A robot charges by driving over two live floor plates with square edges, 14 mm high, and this part collects 40 A at 24 V from one of them. It slides upright in a 12 mm bore through a plastic block, whose faces are 40 and 90 mm above the floor. Away from the charger it must hang 10 mm clear of the floor, and it may rise by 8 mm. A spring of 14.8 mm inner and 18 mm outer diameter, 22 mm long as fitted, presses it down from the block's lower face. The block stands on the robot's steel floor plate, which lies 30 to 40 mm above the floor and has a 30 mm hole round the spring; the live contact must stay clear of it. An M8 cable lug connects above the block. Its twin stands 80 mm away. 160 are needed a year.

The contact hangs 4 mm lower than the plate's top, so it has to climb a square edge. Its 50 mm head slopes at 20° from a 14 mm flat, rising 6.6 mm. The rim then hangs 16.6 mm above the floor, over the plate, and the slope lifts the contact from any direction. A slope of 15° holds only on new tyres: its rim clears the plate by 0.8 mm, and once the tyres have worn by 1 mm, the plate's edge strikes the upright rim and the contact can't climb. The 20° slope leaves the rim 1.4 mm thick. It serves until the tyres have worn by 2.5 mm, and they must be changed before then.

It is turned in one piece from copper, so no joint lies in the current's path. An 11.8 mm stem slides in the bore over the block's full 50 mm, which keeps it upright under side push. Below it, a 14 mm neck centres the spring. The neck's shoulder meets the block after 8 mm of rise, so the spring isn't crushed.

The top is an M8 stud, 22 mm long, for washer, nuts and lug. Its core of about 33 mm² carries 40 A at 1.2 A/mm².

The model, in build123d:

```python
"""Charging contact, upright. z = 0 is its underside, which hangs 10 mm above the floor."""

import math
from build123d import *

CLEARANCE = 30
FLOOR_T = 10
DECK = CLEARANCE + FLOOR_T
CONTACT_Z = 10
CONTACT_TRAVEL = 8
CONTACT_HEAD, CONTACT_FLAT, CONTACT_RAMP, CONTACT_BLOCK = (50, 8), 14, 20, (44, 120, 50)
CONTACT_BORE = 12
CONTACT_THREAD = 22
CONTACT_TOP = DECK + CONTACT_BLOCK[2]
SPRING_L = DECK - CONTACT_Z - CONTACT_HEAD[1]


def turned(profile, mode=Mode.ADD):
    """A section of (radius, z), revolved about z."""
    with BuildSketch(Plane.XZ) as section:
        Polygon(*profile, align=None)
    revolve(section.sketch.faces(), Axis.Z, mode=mode)


(d, h), r, top = CONTACT_HEAD, CONTACT_BORE / 2 - 0.1, CONTACT_TOP - CONTACT_Z
stop, rise = h + SPRING_L - CONTACT_TRAVEL, (d - CONTACT_FLAT) / 2 * math.tan(math.radians(CONTACT_RAMP))
with BuildPart() as part:
    turned([(0, 0), (CONTACT_FLAT / 2, 0), (d / 2, rise), (d / 2, h), (7, h), (7, stop), (r, stop), (r, top), (4, top),
            (4, top + CONTACT_THREAD - 1), (3, top + CONTACT_THREAD), (0, top + CONTACT_THREAD)])

result = part.part
```
